Four steering servos have to point up, down and sideways round a propeller shaft, and this part holds them. Zero is the aft face of the motor mount. The mount has a 25 mm pilot bore, free to 7 mm deep, and on a 56 mm circle four M3 threads at 90° and a 3 mm dowel 17° to port of the top one. On the axis a 17 mm coupling turns from 3 to 33 mm, then an 8 mm shaft. Each servo body is 13 × 29 mm, centred at 57 mm, and reaches inwards to 7 mm from the axis. Its lugs, 12 mm wide, rest 23 mm from the axis, with M2 screws 36 mm apart along the shaft. Stay within 34 mm of the axis and 90 mm of length. A servo stalls at 0.45 N·m on a 10 mm crank, whose pin, at 54 mm, must meet a 3.06 mm slot 43 mm from the axis. Dry inside; 30 a year.

The servos' places depend on each other, so one piece holds all four. It is turned from 6061 bar, which takes M2 threads, and then milled at four index positions.

A 24.96 mm pilot, 3 mm long, centres it in the mount. The 65 mm flange is 5 mm thick, with four screw holes and a 3.05 mm reamed hole for the dowel, which sets the angle of the crank pins. The barrel behind it is 50 mm across and ends at 80 mm. Its 20 mm bore clears the coupling by 1.5 mm.

Four flats at 23 mm seat the lugs. Two crossing openings of 13.6 × 30 mm take the bodies. These are 6.5 mm to either side of their centre lines and stop at 7 mm, so they don't meet, and 3 mm stays free round the shaft. The M2 threads are 5 mm deep, and a stall puts 0.45/0.010 = 45 N on the crank pin, of which the nearer screw takes 45 × 21/36 = 26 N sideways. The pin bears 20 mm above the lugs, and these tip about their edge, 6 mm from the screw, so a stall also pulls that screw with 26 × 20/6 = 87 N. Even a stainless M2 of class 50 yields only at 2.07 × 210 = 435 N, so it holds.

The model, in build123d:

```python
"""Servo carrier. The shaft lies along y, with aft at +y, port at +x and up at +z; the motor mount's aft face, the brief's zero, is at y = 44."""

from collections import namedtuple
from build123d import *

Profile = namedtuple("Profile", "outside inside grooves", defaults=((), ()))  # (radius, along); grooves: root, rim, start, width
Drilling = namedtuple("Drilling", "place d depth thread sink reamed", defaults=(0, 0, False))  # thread: its depth; sink: across
PITCH = {2: 0.4, 2.5: 0.45, 3: 0.5, 4: 0.7, 5: 0.8, 6: 1, 11.11: 1.27}
CLEAR = {2: 2.4, 2.5: 2.9, 3: 3.4, 4: 4.5, 5: 5.5}
CROSS = (0, 90, 180, 270)
SIDES = (-1, 1)
PIN_FREE = 3.05


def radial(y, angle, r):
    """A place at radius r from the shaft's axis, with z pointing outward."""
    return Pos(0, y, 0) * Rot(0, angle, 0) * Pos(0, 0, r)


def axial(y, way, angle=0, r=0):
    """A place on a cross face, with z pointing aft (way 1) or forward (way -1)."""
    return radial(y, angle, r) * Rot(-90 * way, 0, 0)


def backward(points):
    """The same outline, run the other way."""
    turns = [(-p[2],) if len(p) > 2 else () for p in points[1:]] + [()]
    return [(*p[:2], *turn) for p, turn in zip(points, turns)][::-1]


EDGE = 0.5
FIN_AT = 108
SERVO_L = 29
SERVO_W = 13
SERVO_OFFSET = -7
SERVO_HOLE_PITCH = 36
MOUNT_END = 44
CUP_R = 32.5
MOTOR_PILOT = 12.5
CARRIER_SCREW_R = 28
CARRIER_DOWEL_ANGLE = 17
CARRIER_T, CARRIER_R, CARRIER_FLAT, CARRIER_END, CARRIER_BORE = 5, 25, 23, 124, 10
SERVO_POCKET = (SERVO_W + 0.6, SERVO_L + 1, 2.5)  # width, length, corner
SERVO_CARRIER = Profile([(MOTOR_PILOT - EDGE, MOUNT_END - 3), (MOTOR_PILOT - 0.02, MOUNT_END - 2.5), (MOTOR_PILOT - 0.02, MOUNT_END), (CUP_R, MOUNT_END),
                         (CUP_R, MOUNT_END + CARRIER_T - EDGE), (CUP_R - EDGE, MOUNT_END + CARRIER_T), (CARRIER_R, MOUNT_END + CARRIER_T),
                         (CARRIER_R, CARRIER_END - EDGE), (CARRIER_R - EDGE, CARRIER_END)],
                        [(CARRIER_BORE, MOUNT_END - 3), (CARRIER_BORE, CARRIER_END)])
CARRIER_HOLES = [*[Drilling(axial(MOUNT_END, -1, a, CARRIER_SCREW_R), CLEAR[3], CARRIER_T + 1) for a in CROSS],
                 Drilling(axial(MOUNT_END, -1, CARRIER_DOWEL_ANGLE, CARRIER_SCREW_R), PIN_FREE, CARRIER_T + 1, reamed=True)]
SERVO_HOLES = {a: [Drilling(radial(FIN_AT + SERVO_OFFSET + s * SERVO_HOLE_PITCH / 2, a, CARRIER_FLAT), 2, 6.5, 5) for s in SIDES] for a in CROSS}


def outline(points, plane=Plane.XY):
    with BuildSketch(plane) as sketch:
        with BuildLine():
            for a, b in zip(points, [*points[1:], points[0]]):
                if len(b) > 2:
                    RadiusArc(a[:2], b[:2], -b[2])
                else:
                    Line(a[:2], b)
        make_face()
    return sketch.sketch


def turn(profile, axis=Axis.Y):
    """The body of revolution, and its grooves."""
    plane = Plane.XY if axis == Axis.Y else Plane.XZ
    inside = profile.inside or [(0, profile.outside[0][1]), (0, profile.outside[-1][1])]
    revolve(outline([*profile.outside, *backward(inside)], plane), axis)
    for root, lip, start, width in profile.grooves:
        revolve(outline([(root, start), (lip + 0.5, start), (lip + 0.5, start + width), (root, start + width)], plane), axis, mode=Mode.SUBTRACT)


def drill(holes):
    """Plain, reamed, tapped and countersunk holes, each with the drill's point."""
    for hole in holes:
        r = hole.d / 2
        core = r - PITCH[hole.d] / 2 if hole.thread else r
        mouth = [(hole.sink / 2, 0), (r, r - hole.sink / 2)] if hole.sink else [(r, 0)]
        thread = [(r, -hole.thread), (core, -hole.thread)] if hole.thread else []
        section = outline([(0, 0), *mouth, *thread, (core, -hole.depth), (0, -hole.depth - 0.6 * core)], Plane(hole.place * Rot(90, 0, 0)))
        revolve(section, hole.place.z_axis, mode=Mode.SUBTRACT)


with BuildPart() as part:
    turn(SERVO_CARRIER)
    with Locations(*[radial(MOUNT_END + CARRIER_T, a, CARRIER_FLAT) for a in CROSS]):
        Box(30, CARRIER_END, 5, align=(Align.CENTER, Align.MIN, Align.MIN), mode=Mode.SUBTRACT)
    for a in CROSS[:2]:
        with BuildSketch(radial(FIN_AT + SERVO_OFFSET, a, 0)):
            RectangleRounded(*SERVO_POCKET)
        extrude(amount=CARRIER_R, both=True, mode=Mode.SUBTRACT)
    drill(sum(SERVO_HOLES.values(), CARRIER_HOLES))

result = part.part
```
